Behind a plug-in feeder unit, this cover holds three contact clips and keeps their leads apart at 480 V; 4,000 a year. From the back panel behind the middle clip (seen from behind: x right, y up, z out), clips 19 mm wide (20.6 with the backup springs outside their legs) and 24 high stand at x -90, 0 and 90, with throats at z 48 that stay free; their 12 mm wide ears reach y ±15 at z 14.5 to 16, and a 6.5 mm terminal barrel above each must have 0.7 mm of float to either side. Their 5.5 mm leads go up and through the panel at x/y 34/46, 59.5/35 and 90/35 respectively, past a 5 mm base plate, 230 x 80, with M5 screws at x ±40, y 24; withdrawal pulls each clip with 100 N, terminals reach 90 °C, and bare phases need 50.8 mm between them over surfaces. The panel ends at y 57; above it the unit's top plate, y 59 to 61, ends at z -2, and a notch in its edge from x -47 to 90, back to z -5, takes a lip on this cover.

Pockets, lead channels and screw wells in one piece call for injection moulding. PBT-GF30 V0 insulates, stays stiff at 90 °C and does not feed a flame. The shell is 236 x 85 mm with 2.5 mm walls and ends at z 33, which leaves the throats free.

Each clip passes through a window 22 x 25 mm, so 68 mm of surface remain between phases, more than the 50.8 asked. The pocket's walls catch the ears when the unit is withdrawn: 100 N on about 40 mm² is 2.5 MPa. A notch 7.9 mm wide round the terminal's barrel sets the 0.7 mm of float.

Inside, 1.2 mm walls give each lead its own way. The lead from x 0 runs below a wall at y 40 and the one from x -90 above it, so they never touch.

The screw heads sit in wells on seats at z 9, which keeps earthed metal well below the outer face.

The part in build123d (millimetres):

```python
"""Stab housing."""

from math import acos, sin, tan
from build123d import *

T = 2
DRAFT = 0.5
ROOT_FILLET = 0.7
M3 = 3
M4 = 4
M5 = 5
M6 = 6
CLEAR = {M3: 3.4, M4: 4.5, M5: 5.5, M6: 6.6}
STAB_PITCH = 90
PHASES = (STAB_PITCH, 0, -STAB_PITCH)
HOUSING_W, HOUSING_Y, HOUSING_Z, HOUSING_WALL = 236, (-24, 61), (5, 33), 2.5
HOUSING_SKIRT, HOUSING_LIP, HOUSING_STEPS = 33, (-46, 89), (-0.3, 1.5, 4.5)  # how far sides, top and lip reach over the pan
HOUSING_CORNER, HOUSING_EDGE = 3.5, 2
HOUSING_SCREWS, HOUSING_WELL, HOUSING_SEAT = [(40, 24), (-40, 24)], 10.5, 9
DIVIDER, CELL_CORNER = (1.2, 40), 1.2  # thickness and height of the walls between the leads
STAB_WINDOW = (22, 25)
STAB_T = 1.5
STAB_EAR = 15
STAB_LEG = [(9.5, 14.5), (9.5, 31), (3.5, 48), (9.5, 55)]
STAB_FOOT = STAB_LEG[0][1]
RING_BARREL = (6.5, 8, 16)
CUT = Mode.SUBTRACT
THROUGH = 400


def plan(z=0):
    """Sketch in x and y; extrudes toward +z."""
    return Plane.XY.offset(z)


def side(x=0):
    """Sketch in y and z; extrudes toward +x."""
    return Plane.YZ.offset(x)


def front(y=0):
    """Sketch in x and z; extrudes toward -y."""
    return Plane.XZ.offset(-y)


def outline(corners, mode=Mode.ADD):
    """A polygon; a third number rounds that corner."""
    if sum(a[0] * b[1] - a[1] * b[0] for a, b in zip(corners, corners[1:] + corners[:1])) < 0:
        corners = corners[::-1]
    points, ends, edges = [Vector(c[0], c[1]) for c in corners], [], []
    for k, (corner, p) in enumerate(zip(corners, points)):
        radius = corner[2] if len(corner) > 2 else 0
        if not radius:
            ends.append((p, p))
            continue
        a, b = (points[k - 1] - p).normalized(), (points[(k + 1) % len(points)] - p).normalized()
        half = acos(a.dot(b)) / 2
        ends.append((p + a * radius / tan(half), p + b * radius / tan(half)))
        edges.append(Edge.make_three_point_arc(ends[-1][0], p + (a + b).normalized() * (radius / sin(half) - radius), ends[-1][1]))
    edges += [Edge.make_line(ends[k - 1][1], e[0]) for k, e in enumerate(ends) if (ends[k - 1][1] - e[0]).length > 1e-6]
    face = Face(Wire.combine(edges)[0])
    add(face if face.normal_at().Z > 0 else -face, mode=mode)


def rect(u0, u1, v0, v1, radius=0, mode=Mode.ADD):
    outline([(u0, v0, radius), (u1, v0, radius), (u1, v1, radius), (u0, v1, radius)], mode)


def band(width, v0, v1, radius=0, mode=Mode.ADD, at=(0,)):
    """Rectangles of one width, centred on each u in at."""
    for u in at:
        rect(u - width / 2, u + width / 2, v0, v1, radius, mode)


def discs(d, centres=((0, 0),), mode=Mode.ADD):
    with Locations(*centres):
        Circle(d / 2, mode=mode)


def pierce(reach=THROUGH):
    """Cuts the last sketch through, to both sides."""
    extrude(amount=reach, both=True, mode=CUT)


def blend(moulding, axis, at, radius=ROOT_FILLET, within=0.01):
    """Rounds the new edges of the last feature that lie at this level: a pocket's floor, or the root of a rib or boss."""
    fillet(moulding.edges(Select.LAST).filter_by_position(axis, at - within, at + within), radius)


w, (y0, y1), (z0, z1) = HOUSING_WALL, HOUSING_Y, HOUSING_Z
pocket_w, pocket_h = STAB_WINDOW[0] + 2 * w, STAB_WINDOW[1] + 2 * w
(wall, channel), outer = DIVIDER, STAB_PITCH - pocket_w / 2
with BuildPart() as housing:
    with BuildSketch(plan(z0)):
        band(HOUSING_W, y0, y1, HOUSING_CORNER)
    extrude(amount=z1 - z0, taper=1)
    fillet(housing.edges().group_by(Axis.Z)[-1], HOUSING_EDGE)
    # The hollow leaves a pocket for each stab, walls between the leads, and the screw bosses
    with BuildSketch(plan(z0)) as hollow:
        band(HOUSING_W - 2 * w, y0 + w, y1 - w)
        band(pocket_w, -pocket_h / 2, pocket_h / 2, mode=CUT, at=PHASES)
        rect(outer, outer + wall, 0, y1, mode=CUT)
        rect(-pocket_w / 2, wall - pocket_w / 2, 0, channel, mode=CUT)
        rect(-pocket_w / 2, outer, channel, channel + wall, mode=CUT)
        fillet(hollow.vertices(), CELL_CORNER)
        discs(HOUSING_WELL + 2 * T, HOUSING_SCREWS, CUT)
    extrude(amount=z1 - z0 - w, taper=DRAFT, mode=CUT)
    blend(housing, Axis.Z, z1 - w)
    # Skirt, and the lip that lies in the top plate's notch
    with BuildSketch(plan(z0)):
        outline([(-HOUSING_W / 2, HOUSING_SKIRT), (HOUSING_W / 2, HOUSING_SKIRT), (HOUSING_W / 2, y1, HOUSING_CORNER), (-HOUSING_W / 2, y1, HOUSING_CORNER)])
        band(HOUSING_W - 2 * w, y0, y1 - w, CELL_CORNER, CUT)
    extrude(amount=-HOUSING_STEPS[2] - z0, taper=1)
    with BuildSketch(front()):
        band(2 * HOUSING_W, -HOUSING_STEPS[1], -z1)
        rect(*HOUSING_LIP, 0, -z1, mode=CUT)
    pierce()
    with BuildSketch(side()):
        rect(y0, y1 - w, -z1, -HOUSING_STEPS[0])
    pierce()
    # Windows for the stabs, and notches for their floating ears and their terminals' barrels
    with BuildSketch(plan(z1)):
        band(STAB_WINDOW[0], -STAB_WINDOW[1] / 2, STAB_WINDOW[1] / 2, 1, at=PHASES)
    extrude(amount=-z1, taper=-DRAFT, mode=CUT)
    with BuildSketch(plan(STAB_FOOT + STAB_T + 0.2)):
        band(STAB_WINDOW[0] - 4, -STAB_EAR - 1, STAB_EAR + 1, at=PHASES)
    extrude(amount=-STAB_FOOT, taper=-DRAFT, mode=CUT)
    with BuildSketch(plan(STAB_FOOT + STAB_T + RING_BARREL[0] + 1)):
        band(RING_BARREL[0] + 1.4, 0, STAB_EAR + 1, at=PHASES)
    extrude(amount=-STAB_FOOT, taper=-DRAFT, mode=CUT)
    with BuildSketch(plan(z1)):
        discs(HOUSING_WELL, HOUSING_SCREWS)
    extrude(amount=HOUSING_SEAT - z1, taper=DRAFT, mode=CUT)
    with BuildSketch():
        discs(CLEAR[M5], HOUSING_SCREWS)
    pierce()

result = housing.part
```
